- Joins a lifting ram to the aluminium frame that carries its suction cups.
- Datum: the ram's axis, at the top of the frame.
- Above: the ram's foot, 186 x 200, with four M12 threads at x ±55, y ±60 and two 12 mm dowels at x ±55, y 0. Screws go in from below.
- Below: frame rails 50 wide, centred at x ±185, and cross members 50 wide, centred at y ±155, tops level, to be welded.
- Hanging load with acceleration: 3.4 kN.
- Worst case: an end stop presses down with 20 kN at x -135, y 0, on a 35 mm button.
- The frame is squared to the ram at assembly.
- 12 a year.

The end stop governs, not the hanging panel. Its 20 kN acts 80 outside the screws, which is 1.6 kNm. In a plate 20 thick and 340 long, less the holes, 301 x 20²/6 = 20,100 mm³ remain. That gives 80 MPa even if the frame below adds no stiffness. It is acceptable for 6061, also where welding has softened it.

Aluminium is needed because the plate is welded to an aluminium frame. At 400 x 340 the edges end 10 inside the outer faces of rails and cross members, which leaves a step for the fillet weld.

The outline is laser-cut. The four 13.5 mm screw holes are drilled after welding. Their clearance lets the frame be squared to the ram. Then the two dowel holes are reamed through both plates, so the frame returns to the same place after removal.

The model, in CadQuery:

```python
"""Saddle."""

import cadquery as cq

CLEAR = {3: 3.4, 5: 5.5, 6: 6.6, 8: 9, 10: 11, 12: 13.5, 16: 17.5, 20: 24}  # clearance holes
SADDLE_T = 20
FOOT_BOLTS, FOOT_DOWELS = [(x, y) for x in (-55, 55) for y in (-60, 60)], [(-55, 0), (55, 0)]
LADDER_W = 420
SADDLE_L = 360


def make_saddle():
    return (
        cq.Workplane("XY")
        .box(LADDER_W - 20, SADDLE_L - 20, SADDLE_T, centered=(True, True, False))
        .edges("|Z")
        .fillet(15)
        .faces(">Z")
        .workplane(origin=(0, 0, SADDLE_T))
        .pushPoints(FOOT_BOLTS)
        .hole(CLEAR[12])
        .pushPoints(FOOT_DOWELS)
        .hole(12)
    )


result = make_saddle()
```
